A small motor, 40 mm square, drives a robot's roll axis by belt and must slide 3 mm each way, toward and away from a housing floor, to tension it. From the first of two M5 threads in that floor, the second lies 105 mm along; the motor's axis, parallel to the floor, is 73.1 along and 27.7 up, and its mounting plate has two M4 threads at 55.1 and 91.1 along, 60.7 up. The plate's outer face stands 14 mm to the left of the threads' line, seen from above with the second thread ahead; on that side the pulley, with a 32 mm flange, starts at 20 mm and is already fitted when the motor goes in, the belt pulls with up to 100 N at 34 mm, and a cast screw boss of 9.5 mm radius stands 113 along and 28 aside, with a cast rib of 10.5 mm radius over it from 39 up. 400 are needed a year.

The pulley is on the motor first, so the part must pass over it. I make a bridge on two feet, laser-cut from 3 mm steel, bent once and zinc plated.

The upright lies against the motor's plate and ends 3 mm short of the pulley. Its opening is 43.8 mm wide and 50.7 high, which passes the 32 mm flange at any position of the motor; it widens near the floor. Above it, two slots 4.5 mm wide give the 3 mm of travel each way.

The belt's pull acts 18.5 mm from the middle of the sheet, so the legs see 1850 N mm. Two legs 20 wide and 3 thick carry that at 31 MPa; where one narrows to 11 higher up, half the moment gives 56. The feet bear on the floor only as far as the bend, 23 mm from the belt, so they see 2300 N mm, which is 38 MPa.

Uncut, the upright would pass the cast rib by only 0.5 mm. Its corner is cut back 9 mm from 38 mm up, which leaves about 2.5. The boss under the rib passes the full leg by at least 1.5. The feet have 5.5 mm holes on the floor's threads.

The model, in CadQuery:

```python
"""J4 motor bracket. A bridge on two feet. The motor's plate slides in its slots, which tightens the belt.
The floor is z = 0, with up toward +z. The first M5 thread is at x = -17, y = -76; the second lies from it toward -y, and the pulley's side is +x."""

import math
import cadquery as cq

J4_RISE = 130
J4_AT = (0, J4_RISE)
CLEAR = {2.5: 2.9, 3: 3.4, 4: 4.5, 5: 5.5, 6: 6.6, 8: 9, 10: 11, 16: 18}
J4_MOTOR_SQUARE = 40
BELT_PITCH = 3
MOTOR_TEETH = 30
J4_BELT = (48, 92)
O = (0, 0)


def polar(radius, angle, about=O):
    return about[0] + radius * math.cos(math.radians(angle)), about[1] + radius * math.sin(math.radians(angle))


def grid(us, vs):
    return [(u, v) for u in us for v in vs]


J3_MOTOR_Y = 49
J4_MOTOR_X = 55
J4_BELT_SLOPE = 14
J4_BRACKET_SCREWS, J4_BRACKET_Z, J4_TAB, PLATE_T = [(46, 76), (46, 181)], (66, 191), 20, 3
J4_PLATE_T, J4_PLATE_SCREWS, J4_TAKE_UP = 5, grid([33], (-18, 18)), 3  # the motor's plate slides so far each way along the belt


def belt_span(belt):
    """Centre distance of a belt."""
    r1, r2 = (n * BELT_PITCH / math.tau for n in (MOTOR_TEETH, belt[0]))
    free = belt[1] * BELT_PITCH - math.pi * (r1 + r2)
    return (free + math.sqrt(free ** 2 - 8 * (r1 - r2) ** 2)) / 4


J4_MOTOR_AT = polar(belt_span(J4_BELT), J4_BELT_SLOPE, J4_AT)


def angle(t, foot, leg, y0, y1):
    """A plate bent square, with an inside radius of its thickness: the foot lies on z = 0 toward -x, the leg's back on x = 0."""
    return (
        cq.Workplane("XZ", origin=(0, y1, 0))
        .moveTo(-foot, 0)
        .lineTo(-2 * t, 0)
        .tangentArcPoint((0, 2 * t), relative=False)
        .lineTo(0, leg)
        .lineTo(-t, leg)
        .lineTo(-t, 2 * t)
        .tangentArcPoint((-2 * t, t), relative=False)
        .lineTo(-foot, t)
        .close()
        .extrude(y1 - y0)
    )


(low, high), (y, z) = J4_BRACKET_Z, (-J4_MOTOR_AT[1], J4_MOTOR_AT[0] - J3_MOTOR_Y)
slots = [(y + across, z + up) for up, across in J4_PLATE_SCREWS]
left, right, arch = J4_TAB - high, -low - J4_TAB, z + J4_MOTOR_SQUARE / 2 + J4_TAKE_UP

opening = (
    cq.Workplane("YZ")
    .polyline([(left, -1), (right, -1), (right, 16), (2 * y - left, 22), (2 * y - left, arch), (left, arch)])
    .close()
    .extrude(-30)
    .edges("|X and (not <Z)")
    .fillet(3)
)
# room for the cover's rib
rib_room = (
    cq.Workplane("YZ")
    .polyline([(-high, 24), (9 - high, 38), (9 - high, arch + J4_TAB), (-high, arch + J4_TAB)])
    .close()
    .extrude(-30)
)
slot_cuts = cq.Workplane("YZ").pushPoints(slots).slot2D(2 * J4_TAKE_UP + CLEAR[4], CLEAR[4], 90).extrude(-30)

bracket = (
    angle(PLATE_T, 27, arch + J4_TAB, -high, -low)
    .cut(opening)
    .cut(rib_room)
    .cut(slot_cuts)
    .copyWorkplane(cq.Workplane("XY", origin=(0, 0, PLATE_T)))
    .pushPoints([(x - J4_MOTOR_X - J4_PLATE_T - PLATE_T, -level) for x, level in J4_BRACKET_SCREWS])
    .hole(CLEAR[5])
)

result = bracket
```
